Just above each knee of a walking robot, a separate plate fills a window in the thigh's front shell and takes the scuffs there; it also fixes the lower end of that shell to the leg. From the point where the hip's yaw axis crosses its pitch axis, with x forward and z up, the shell's outer face lies at x = 76, 72 and 68 for z = -270, -300 and -336, and the shell is 2.4 mm thick. Its window lies 0.05 mm outside a line from a point at y = 0, z = -280 to y = ±22 at z = -296 and on towards y = ±17 at z = -340, but runs out at the shell's hem near z = -315; behind it the thigh frame offers one forward-facing M3 thread at x = 36, y = 0, z = -296, and 80 plates are needed a year.

The plate does two jobs: it fills the window, and it ties the shell to the frame. It follows the window's line, so 0.05 mm is left all round for adhesive, and its lower edge continues the hem.

It stands 2.5 mm proud of the shell, so it meets a knock before the shell's paint does. With the 2.4 mm that lies inside the window it's 4.9 mm thick, twice the shell.

A hollow post, 10 mm across, runs back to the frame at x = 36. The M3 screw goes in from the front and bears on a 3 mm floor at the frame, so tightening it squeezes only that floor and doesn't bend the plate.

Post and curved face come out of one resin print without a mould. The plate is painted before bonding, but the 2.4 mm of its edge that goes into the window is masked, and the window's own edge is kept bare too. A coat of paint is about as thick as the 0.05 mm gap, and adhesive on paint holds no better than the paint does.

The model, in CadQuery:

```python
"""Knee plate."""

import math
import cadquery as cq

CLEARANCE = {2: 2.4, 2.5: 2.9, 3: 3.4, 4: 4.5, 5: 5.5, 6: 6.6}  # ISO 273 medium
COUNTERBORE = {2: 4.4, 2.5: 5.2, 3: 6.5, 4: 8, 5: 10, 6: 12}
FAR = 400
WALL = 2.4
POST_D, POST_FLOOR = 10, 3
THIGH_ROWS = ((-336, -44, 68, 57, 3.9, 3.6, 10), (-300, -44, 72, 58, 3.9, 3.5, 10), (-270, -47, 76, 60, 3.9, 3.4, 10), (-222, -56, 84, 62, 3.7, 3.3, 10),
              (-162, -63, 94, 63, 2.7, 2.8, 10), (-108, -65, 96, 62, 2.2, 2.6, 10), (-62, -54, 92, 58, 2.1, 2.4, 12), (-24, -40, 80, 50, 2.1, 2.3, 14))
THIGH_EDGE = ((-90, -88), (0, -96, 80), (50, -92, 14), (66, -46, 6), (120, -40), (120, -310), (72, -315), (54, -327, 6), (26, -322, 30), (-20, -326, 30), (-90, -330))
KNEE_PLATE = ((0, -280), (22, -296), (17, -340), (-17, -340), (-22, -296))
X = cq.Vector(1, 0, 0)


def outline(*corners):
    """A polygon; a corner's third number rounds it."""
    points = [corner[:2] for corner in corners]
    sketch = cq.Sketch().polygon([*points, points[0]])
    for u, v, radius in (corner for corner in corners if len(corner) > 2):
        sketch = sketch.reset().vertices(cq.selectors.NearestToPointSelector((u, v, 0))).fillet(radius)
    return sketch.reset()


def section(z, back, front, half, full_front, full_back, mid):
    """The outline across a link: two superellipses that meet on the widest line."""
    edges, fine_steps, spans = [], 200, 10
    for reach, power in ((front - mid, full_front), (back - mid, full_back)):
        turns = [k * math.pi / fine_steps for k in range(fine_steps + 1)]
        fine = [(mid + reach * round(math.sin(t), 12) ** (2 / power), half * math.copysign(abs(math.cos(t)) ** (2 / power), math.cos(t))) for t in turns]
        run = [0]
        for a, b in zip(fine, fine[1:]):
            run.append(run[-1] + math.dist(a, b))
        between = []
        for k in range(1, spans):
            s = run[-1] * k / spans
            i = sum(r <= s for r in run) - 1
            between.append([p + (q - p) * (s - run[i]) / (run[i + 1] - run[i]) for p, q in zip(fine[i], fine[i + 1])])
        ways = [X * (way * math.copysign(run[-1] / spans, reach)) for way in (1, -1)]
        points = [cq.Vector(*p, z) for p in (fine[0], *between, fine[-1])]
        edges.append(cq.Edge.makeSpline(points, tangents=ways, parameters=list(range(spans + 1)), scale=False))
    return cq.Wire.assembleEdges(edges)


def even(rows):
    """Rows at even steps, on curves that pass through the given ones and never overshoot them."""
    steps = [math.hypot(b[0] - a[0], max(abs(v - u) for u, v in zip(a[1:4], b[1:4]))) for a, b in zip(rows, rows[1:])]
    rates = [[(v - u) / h for u, v in zip(a, b)] for a, b, h in zip(rows, rows[1:], steps)]
    slopes = [rates[0], *([2 * p * q / (p + q) if p * q > 0 else 0 for p, q in zip(a, b)] for a, b in zip(rates, rates[1:])), rates[-1]]
    out, count = [], round(2.2 * len(rows))
    for i in range(count):
        s, k = i * sum(steps) / (count - 1), 0
        while k < len(steps) - 1 and s > steps[k]:
            s, k = s - steps[k], k + 1
        t, h = s / steps[k], steps[k]
        out.append([(1 + 2 * t) * (1 - t) ** 2 * a + t * (1 - t) ** 2 * h * p + t * t * (3 - 2 * t) * b + t * t * (t - 1) * h * q
                    for a, b, p, q in zip(rows[k], rows[k + 1], slopes[k], slopes[k + 1])])
    return out


def sunk_rows(rows, depth):
    """The rows of the surface that lies depth under the skin (above it, if negative)."""
    rows, out = even(rows), []
    for k, row in enumerate(rows):
        a, b = rows[max(k - 1, 0)], rows[min(k + 1, len(rows) - 1)]
        flares = [way * (b[i] - a[i]) / (b[0] - a[0]) for i, way in ((1, -1), (2, 1), (3, 1))]
        least = min(flares, key=abs) if min(flares) * max(flares) > 0 else 0
        rise = depth * ({0: 1, len(rows) - 1: -1}.get(k) or least / math.hypot(1, least))
        back, front, side = (depth * math.hypot(1, flare) - flare * rise for flare in flares)
        out.append((row[0] + rise, row[1] + back, row[2] - front, row[3] - side, *row[4:]))
    return [out[0], *(row for row in out[1:-1] if out[0][0] + 0.3 < row[0] < out[-1][0] - 0.3), out[-1]]


def body(rows, depth=0.0):
    """A smooth solid through the rows."""
    return cq.Workplane(obj=cq.Solid.makeLoft([section(*row) for row in sunk_rows(rows, depth)]))


def skin(rows, proud=0.0):
    """The wall of a cover. Trim stands proud of it."""
    return body(rows, -proud).cut(body(rows, WALL))


PROUD = 2.5
SCREW = 3
THIGH_FRONT_SEAT = (36, 0, -296)

knee = cq.Workplane("YZ").polyline(KNEE_PLATE).close().extrude(FAR)
edge = cq.Workplane("XZ", origin=(0, FAR, 0)).placeSketch(outline(*THIGH_EDGE)).extrude(2 * FAR)

# Hollow pillar: the screw goes in from outside and bears on its floor.
seat = cq.Workplane("YZ", origin=THIGH_FRONT_SEAT)
pillar = seat.circle(POST_D / 2).extrude(FAR).intersect(body(THIGH_ROWS, WALL / 2 - PROUD))
clearance = cq.Workplane("YZ", origin=THIGH_FRONT_SEAT).circle(CLEARANCE[SCREW] / 2).extrude(POST_FLOOR)
counterbore = (
    cq.Workplane("YZ", origin=THIGH_FRONT_SEAT)
    .workplane(offset=POST_FLOOR)
    .circle(COUNTERBORE[SCREW] / 2)
    .extrude(FAR)
)

plate = (
    skin(THIGH_ROWS, proud=PROUD)
    .intersect(knee)
    .intersect(edge)
    .union(pillar)
    .cut(clearance)
    .cut(counterbore)
)

result = plate
```
